Fingers pull the lid off a boiling kettle by this piece, with up to 10 N, and push it back on.

It stands on the flat centre of a polished steel lid, flat out to a radius of 11.7 mm and at about 100 C. An M4 screw comes up through the lid on the axis and enters a brass threaded insert, 6 mm in diameter and 9 mm long, whose open end is level with the lid's top. The insert belongs permanently to your piece.

The handle's underside is 76 mm above the lid, and a hand round the handle needs 50 mm of that. No cloth should be needed. Steam and washing water reach it every day. The yearly number is 20,000.

A bare hand on a lid at 100 C calls for an insulator that keeps its shape when hot, so the knob is black phenolic, moulded round the brass insert. The thread is then in metal, and the insert can't be left out or pushed in crooked.

It is 19 mm tall, which leaves 57 mm under the handle. The sides flare from 22.4 mm at the foot to about 33 mm near the top, so fingers hook under the edge and the pull doesn't depend on friction. The mould parts at that widest line, on the rounded edge.

A ring-shaped pocket, 3 mm wide and 11 mm deep, is sunk into the underside. It cuts the area touching hot steel and leaves a core and an outer wall of about 2.5 mm each at the foot, in place of one thick lump. The foot stays within the lid's flat centre.

The model, in CadQuery:

```python
"""Knob."""

import math

import cadquery as cq

DRAFT = 1
KNOB_FOOT_R, KNOB_MID_R, KNOB_TOP_R, KNOB_H, KNOB_EDGE = 11.2, 12.7, 18, 19, 1.3
DISH_R, DISH_DEPTH = 12, 0.5
POCKET_IN, POCKET_W, POCKET_DEPTH, POCKET_BLEND = 5.5, 3, 11, 1  # a ring that keeps the knob cool
INSERT_D = 6
INSERT_L = 9

# the dish is spherical, level at the knob's axis
dish_sphere_r = (DISH_R**2 + DISH_DEPTH**2) / (2 * DISH_DEPTH)
dish_mid_z = KNOB_H - DISH_DEPTH + dish_sphere_r - math.sqrt(dish_sphere_r**2 - (DISH_R / 2) ** 2)

knob = (
    cq.Workplane("XZ")
    .lineTo(KNOB_FOOT_R, 0)
    .threePointArc((KNOB_MID_R, KNOB_H / 2), (KNOB_TOP_R, KNOB_H))
    .lineTo(DISH_R, KNOB_H)
    .threePointArc((DISH_R / 2, dish_mid_z), (0, KNOB_H - DISH_DEPTH))
    .close()
    .revolve(360, (0, 0, 0), (0, 1, 0))
    .faces(">Z")
    .edges("%CIRCLE")
    .edges(cq.selectors.RadiusNthSelector(-1))
    .fillet(KNOB_EDGE)
)

pocket_taper = POCKET_DEPTH * math.tan(math.radians(DRAFT))
pocket = (
    cq.Workplane("XZ")
    .polyline(
        [
            (POCKET_IN, 0),
            (POCKET_IN + POCKET_W, 0),
            (POCKET_IN + POCKET_W - pocket_taper, POCKET_DEPTH),
            (POCKET_IN + pocket_taper, POCKET_DEPTH),
        ]
    )
    .close()
    .revolve(360, (0, 0, 0), (0, 1, 0))
    .faces(">Z")
    .edges("%CIRCLE")
    .fillet(POCKET_BLEND)
)

insert_hole = cq.Workplane("XY").circle(INSERT_D / 2).extrude(INSERT_L)

result = knob.cut(pocket).cut(insert_hole)
```
